The two main bearings of a robot reducer need 8 kN of preload, but their heights and the seats around them vary from unit to unit. Between the upper bearing's inner ring, 130 mm bore, and the 137 mm collar, chamfered 0.3 mm, of the flange that clamps it, a gap is left that comes out between 0.9 and 1.45 mm. It is gauged before assembly, with the loose bearings under their preload; pressed onto their seats, the two stand 0.045 mm higher. What fills the gap goes over the flange's 130 mm seat, where the grinding wheel leaves a small radius at the collar, and also carries 8.8 kN of thrust and part of a 1,960 Nm tilting moment; 4,000 are needed a year.

Grinding a loose ring to the gauged gap less 0.045 mm is safer than touching the finished flange, since a ring ground too thin costs little to replace. Without that allowance the preload would come out far above 8 kN. The outside matches the collar at 137 mm. The bore is 130.8 mm, 0.4 mm clear of the seat all round, so the ring lies flat past the radius in the corner. Nothing else centres it, so it is set flush with the collar's rim before the bearing is pressed on; slid against the seat, its edge would climb the radius.

That leaves a face 3.1 mm wide, of which the chamfered collar touches 2.8 mm, about 1,180 mm². Preload and thrust together, 16.8 kN, press on it with only 14 MPa, and even the whole tilting moment would add no more than 51 MPa at its edge, so it won't settle. It is cut from hardened spring steel strip and then ground on both faces, nominally to 1 mm. Laser cutting suits 4,000 large, narrow rings, since it needs no die.

CAD program (build123d, mm):

```python
"""Preload spacer."""

from build123d import *

MAIN_BORE = 130
FLANGE_D = 137
SPACER_T = 1  # ground to the gauged gap less 0.045, between 0.9 and 1.45; the bearings' tolerance asks for 1.2 at most
SPACER_BORE = MAIN_BORE + 0.8  # clears the radius that the grinding wheel leaves at the collar
bore = SPACER_BORE
outside = FLANGE_D
thickness = SPACER_T

with BuildPart() as ring:
    with BuildSketch():
        Circle(outside / 2)
        Circle(bore / 2, mode=Mode.SUBTRACT)
    extrude(amount=thickness)

result = ring.part
```
